A delivery robot's locker door turns on a 5 mm vertical pin, and this piece holds the pin to the body's corner post. From the pin's axis at the door's mid-height, the post's flat face is 24 mm away on the side opposite the door, with M5 screws coming through it 31 mm inboard and 22 mm up and down; the door's two arms, with their bushes, measure 78 mm over the flanges and need about 1 mm of end play, and a steel stop strip for them, 22 mm wide, is to be welded on 6 mm outboard of the axis, from 7 to 29 mm toward the door. The next door's hinge is 132 mm above or below. Someone may hang 100 N on the open door, 318 mm from the pin, outdoors; that makes 240 a year.

The pin needs support above and below the door's arms, so the bracket is a U whose web lies on the post. Its cheeks stand 79 mm apart inside, which gives the arms their 1 mm of play, and 85 mm over all, well within the 132 mm pitch.

A 100 N load at 318 mm becomes a couple of about 400 N between the cheeks. On a 5 mm pin in 3.04 mm steel that is 26 MPa of bearing pressure.

The blank is laser-cut and bent twice. The pin's holes are drilled and reamed afterwards, in one jig, because two bends would not bring separately cut holes into line. S235 welds readily to the stop strip, which bridges the cheeks' outer edges. Clinch nuts in the web take the post's screws where no spanner reaches. The cheeks are cut back at their inboard corners.

The model, in CadQuery:

```python
"""Hinge bracket.

x points outboard, y from the door toward the post, and z up. The pin's axis stands at x = 281.04, y = 321;
z = 0 is the door's mid-height.
"""

import cadquery as cq

T_PLATE = 3.04
T_HEAVY = 4.76
WALL = 4
CLINCH = {4: (5.4, 7.9, 2), 5: (6.4, 8.7, 2), 6: (8.7, 11, 4)}  # self-clinching nuts: shank, body, height
HALF_W = 300
BOTH = (1, -1)

POST_X, POST_Y, PROFILE = 250, 355, 20
HINGE_BOLT_Z = 22
LINER_FACE = HALF_W - WALL
GASKET_GAP = 4.2
LINER_BACK = LINER_FACE - T_HEAVY
FACE_X = LINER_BACK - GASKET_GAP
FACE_HALF = 314
NECK_Z = 38
EYE_R = 6
PIN_D = 5
HINGE_X = FACE_X - EYE_R
HINGE_Y = 321
NECK_FLANGE = (11, 1)
DOOR_PLAY = 0.5
CHEEK_Z = NECK_Z + DOOR_PLAY + NECK_FLANGE[1] + T_PLATE
STRIP_Y = (292, FACE_HALF)
HINGE_HOLES = [(POST_X, k * HINGE_BOLT_Z) for k in BOTH]

face, near, tip = POST_Y - PROFILE / 2, POST_X - PROFILE / 2, STRIP_Y[0]

inside = (
    cq.Workplane("XY", origin=(near, tip, 0))
    .box(FACE_X - near, face - T_PLATE - tip, 2 * (CHEEK_Z - T_PLATE), centered=(False, False, True))
    .edges("|X and >Y")
    .fillet(T_PLATE)
)
corner = (
    cq.Workplane("XY")
    .polyline([(near, tip), (FACE_X - 14, tip), (near, face - 14)])
    .close()
    .extrude(CHEEK_Z, both=True)
)
pin_holes = cq.Workplane("XY").center(HINGE_X, HINGE_Y).circle(PIN_D / 2).extrude(CHEEK_Z, both=True)
bolt_holes = (
    cq.Workplane("XZ", origin=(0, face, 0))
    .pushPoints(HINGE_HOLES)
    .circle(CLINCH[5][0] / 2)
    .extrude(T_PLATE)
)

result = (
    cq.Workplane("XY", origin=(near, tip, 0))
    .box(FACE_X - near, face - tip, 2 * CHEEK_Z, centered=(False, False, True))
    .edges("|X and >Y")
    .fillet(2 * T_PLATE)
    .cut(inside)
    .cut(corner)
    .cut(pin_holes)
    .cut(bolt_holes)
)
```
